A small fire-fighting robot draws cooling air in through a round vent on one side and blows it out on the other. Each vent needs an outer cover.

- It sits in a round seat 147 mm across and 3 mm deep, flush with the body. The opening behind the seat is 136 mm across.
- A 120 mm fan stands behind it and moves up to 135 m³/h, so most of the opening must stay free.
- A separate guard behind it keeps fingers off the blades. This part takes kicks, knocks and large debris.
- Soot, drips and white paint.
- Nothing may show that it is fixed.
- Ten a year.

An open pattern that still resists a kick points to a honeycomb in metal. I laser it from 3 mm 5052 sheet, which fills the depth of the seat and needs no tool for ten a year.

The disc is 146 mm across, so it drops into the 147 seat with 0.5 mm all round for paint and glue. The cells are 15.4 mm across flats on an 18.2 pitch, with webs of 2.8. A full cell is therefore (15.4/18.2)² = 72% open, and the fan is hardly throttled.

The pattern is cut off at a 135 mm circle. That leaves a closed rim 5.5 mm wide, which lies on the seat's ledge and takes the glue, so no screw shows. Where the circle would leave a scrap of a cell under 20 mm², I leave the metal closed: such slivers pass no useful air and clog with paint.

The part in build123d (millimetres):

```python
"""Grille."""

import math
from build123d import *

VENT_D, GRILLE_D, GRILLE_T, CELL_PITCH, CELL_WEB = 135, 146, 3, 18.2, 2.8
CUT = Mode.SUBTRACT


def grille_sketch():
    """Flat-topped cells in columns, cut off at the vent's rim; slivers stay closed."""
    step = CELL_PITCH * math.sqrt(3) / 2
    with BuildSketch() as cells:
        with Locations(*[(i * step, (j + (i + 1) % 2 / 2) * CELL_PITCH) for i in range(-4, 5) for j in range(-5, 5)]):
            RegularPolygon((CELL_PITCH - CELL_WEB) / 2, 6, major_radius=False)
        Circle(VENT_D / 2, mode=Mode.INTERSECT)
    with BuildSketch() as flat:
        Circle(GRILLE_D / 2)
        add([cell for cell in cells.faces() if cell.area > 20], mode=CUT)
    return flat.sketch


with BuildPart() as grille:
    extrude(grille_sketch(), GRILLE_T)

result = grille.part
```
